The deck of a shelf-carrying robot turns round a fixed opening, 470 mm in diameter, which must be covered without blinding the camera and lamp that look up through its middle. Taking the deck's top and centre as datum, the cover's upper face lies 5 mm down. It stands on a flat lamp board 45.4 mm down, with four M3 screws on a 106 mm circle that also hold a clear pane, 124 mm across and 2 mm thick, on top. Light leaves the board within a 92 mm circle and spreads up to 45° from vertical. Twelve supports on a 430 mm circle, their tops 8 mm down, catch the cover if a hand or foot presses on it. It must keep dropped items out; 800 a year.

A round cover with a sunk middle suits spinning, so I form it from one 2 mm blank of 3003 aluminium, then drill and paint it.

The outside is 464 mm, which leaves 3 mm all round to the turning deck. From the flat rim a funnel drops to a floor 136 mm across, wide enough for the 124 mm pane. The 94 mm eye is 1 mm wider all round than the lit circle.

At the rim's height the light has spread to about 46 + 40 = 86 mm radius. The funnel's mouth is 102 mm there, so its wall casts no shadow; the eye's edge trims only the outermost rays. Its wall leans 34 mm over 38 mm of height, and the upper face has 4 mm radii at both bends, which the roller can follow.

The thin rim need not carry a person. Its underside hangs 1 mm over the supports, so it bends slightly and then rests on them.

The model, in build123d:

```python
"""Centre disc. z = 0 is the underside of its floor, 45.4 below the deck's top; DISC_Z and FRAME_Z are heights above the ground, where the lowered deck's top is at 275."""

from math import cos, radians, sin, tan
from build123d import *

DISC_D, DISC_Z, DISC_T, FUNNEL_D, FUNNEL_FLOOR_D, FUNNEL_EYE, FUNNEL_R = 464, 270, 2, 204, 136, 94, 4
FRAME_Z = 192
FRAME_T = 20
BOARD_T = 1.6
STANDOFF_H = 16
CLEAR = {3: 3.4, 4: 4.5, 5: 5.5, 6: 6.6, 8: 9, 10: 11}  # ISO 273 holes


def polar(r, angle):
    return r * cos(radians(angle)), r * sin(radians(angle))


def circle_of(pcd, count, start=0, at=(0, 0)):
    return [(at[0] + x, at[1] + y) for x, y in (polar(pcd / 2, start + 360 * k / count) for k in range(count))]


FRAME_TOP = FRAME_Z + FRAME_T
FUNNEL_Z = FRAME_TOP + STANDOFF_H + BOARD_T
LIGHT_SCREWS = circle_of(106, 4, 45)


def disc_line():
    """The upper face of the centre disc, as (r, z) from its underside."""
    return [(FUNNEL_EYE / 2, DISC_T), (FUNNEL_FLOOR_D / 2, DISC_T), (FUNNEL_D / 2, DISC_Z - FUNNEL_Z), (DISC_D / 2, DISC_Z - FUNNEL_Z)]


eye, foot, mouth, rim = disc_line()
shift = DISC_T * tan(radians(Vector(1, 0).get_angle(Vector(mouth) - Vector(foot)) / 2))
under = [(rim[0], rim[1] - DISC_T), (mouth[0] + shift, mouth[1] - DISC_T), (foot[0] + shift, 0), (eye[0], 0)]
with BuildPart() as disc:
    with BuildSketch(Plane.XZ) as section:
        Polygon(eye, foot, mouth, rim, *under, align=None)
        for corner, radius in ((foot, FUNNEL_R), (under[2], FUNNEL_R + DISC_T), (under[1], FUNNEL_R - DISC_T), (mouth, FUNNEL_R)):
            fillet(section.vertices().sort_by_distance(corner)[0], radius)
    revolve(axis=Axis.Z)
    with Locations(*LIGHT_SCREWS):
        Hole(CLEAR[3] / 2)

result = disc.part
```
